Two titanium housings, 240 mm across and about 120 kg each, lie fore and aft in a flooded sonar vehicle. Each rests in two saddles, screwed to the flat faces of two frame rings: four saddles a year.

From the housing's axis, on each ring:
- M8 threads at radius 143 mm: straight down, and 30° below level on each side;
- two more M8 threads 140 mm to each side and 30 mm below the axis, for a lock bar whose screws pass through the rear saddle;
- two loose 30 mm slide rods at radius 135.3 mm, 30° to each side of straight down. They end level with the rings' outer faces and must not escape.

Foam begins 170 mm above the axis. The housing's outside is raw, so its diameter varies. It is pushed in from the stern, must be gripped firmly, and must come out at sea without removing the saddles.

A raw outside needs a grip that adjusts, so the saddle is a collar with a slit at the top. One M8 screw across two ears closes it. The 6 mm slit can take up nearly 2 mm of diameter, and slackening that screw loosens the grip while the collar stays on its ring.

I rout it from 40 mm HDPE plate, which doesn't corrode or scratch titanium, and lets it slide. Two collars share 120 kg. The housing's middle lies 232 mm from the front one and 410 mm from the rear one, so about 750 N rests on the front and 425 N on the rear, very little for a seat this wide.

The bore is 240.15 mm, with a 3 mm chamfer toward the stern to lead the housing in. The outside radius of 158 mm leaves a 38 mm wall. That covers the ends of the slide rods and gives the fixing screws' 24 mm washers a full seat. The ears end 164 mm above the axis, under the foam, with flats beside them for the clamping screw's washers.

CAD program (build123d, mm):

```python
"""Saddle. A slit collar: its lower half is screwed to a ring, and a screw across the slit draws it round the tube."""

from collections import namedtuple
from functools import cache
from math import cos, radians, sin
from build123d import *

SIDES = (1, -1)  # right and left, seen from the stern
TUBE_D = 240
CAP_LEAD = 3
SADDLE_R, SADDLE_T, SADDLE_BOLT_R = 158, 40, 143
SADDLE_EAR, EAR_FOOT, EAR_SCREW, EAR_TOP = 30, 128, 150, 164
SADDLE_BOLTS = (210, 270, 330)
SADDLE_SLIT = 6  # takes up the scatter of the tube's raw outside
LOCK_DROP = 30
LOCK_RING_Y = 140
CLAMP_PLAY = 0.15
X = Vector(1, 0, 0)
Z = Vector(0, 0, 1)
CLEARANCE = {3: 3.2, 4: 4.5, 6: 6.6, 8: 9, 10: 11, 12: 13.5, 16: 17.5}
Bore = namedtuple("Bore", "at along d depth thread thread_depth pitch sink reamed flat", defaults=(0, 0, 0, 0, False, False))


def polar(r, angle):
    return r * cos(radians(angle)), r * sin(radians(angle))


def facing(at, way, x_dir=None):
    return Location(Plane(origin=at, x_dir=x_dir, z_dir=way))


def drilled(at, along, d, thickness, sink=0):
    return Bore(Vector(at), Vector(along), d, thickness + 0.3 * d + 2, sink=sink)


def cut_holes(bores):
    """Drills, taps and countersinks the piece that is being built."""
    tools = []
    for b in bores:
        r, mouth = b.d / 2, max(b.d, b.thread, b.sink) / 2
        wall = [(mouth, 0), (r, r - mouth)] if b.sink else [(mouth, -b.thread_depth), (r, -b.thread_depth)] if b.thread else []
        tools.append(facing(b.at, -b.along) * turned((0, 1), (mouth, 1), *wall, (r, (0 if b.flat else 0.6 * r) - b.depth), (0, -b.depth)))
    add(tools, mode=Mode.SUBTRACT)


@cache
def turned(*half_section):
    with BuildPart() as piece:
        with BuildSketch(Plane.XZ):
            Polygon(*half_section, align=None)
        revolve(axis=Axis.Z)
    return piece.part


def both_sides(points):
    return [(s * y, z) for s in SIDES for y, z in points]


SADDLE_SCREWS = [polar(SADDLE_BOLT_R, a) for a in SADDLE_BOLTS]
LOCK_SCREWS = both_sides([(LOCK_RING_Y, -LOCK_DROP)])
SADDLE_HOLES = [drilled((SADDLE_EAR, EAR_SCREW, SADDLE_T / 2), -X, CLEARANCE[8], 2 * SADDLE_EAR), *[drilled((x, y, SADDLE_T), -Z, CLEARANCE[8], SADDLE_T) for x, y in SADDLE_SCREWS + LOCK_SCREWS]]

with BuildPart() as collar:
    with BuildSketch():
        Circle(SADDLE_R)
        Rectangle(2 * SADDLE_EAR, EAR_TOP, align=(Align.CENTER, Align.MIN))
        with Locations(*[(s * (SADDLE_EAR + SADDLE_R / 2), EAR_FOOT + 25) for s in SIDES]):  # seats for that screw's washers
            RectangleRounded(SADDLE_R, 50, 7, mode=Mode.SUBTRACT)
    extrude(amount=SADDLE_T)
    Hole((TUBE_D + CLAMP_PLAY) / 2)
    chamfer(collar.faces().sort_by(Axis.Z)[-1].inner_wires()[0].edges(), CAP_LEAD)  # toward the stern
    with BuildSketch():
        Rectangle(SADDLE_SLIT, 2 * SADDLE_R, align=(Align.CENTER, Align.MIN))
    extrude(amount=SADDLE_T, mode=Mode.SUBTRACT)
    cut_holes(SADDLE_HOLES)

result = collar.part
```
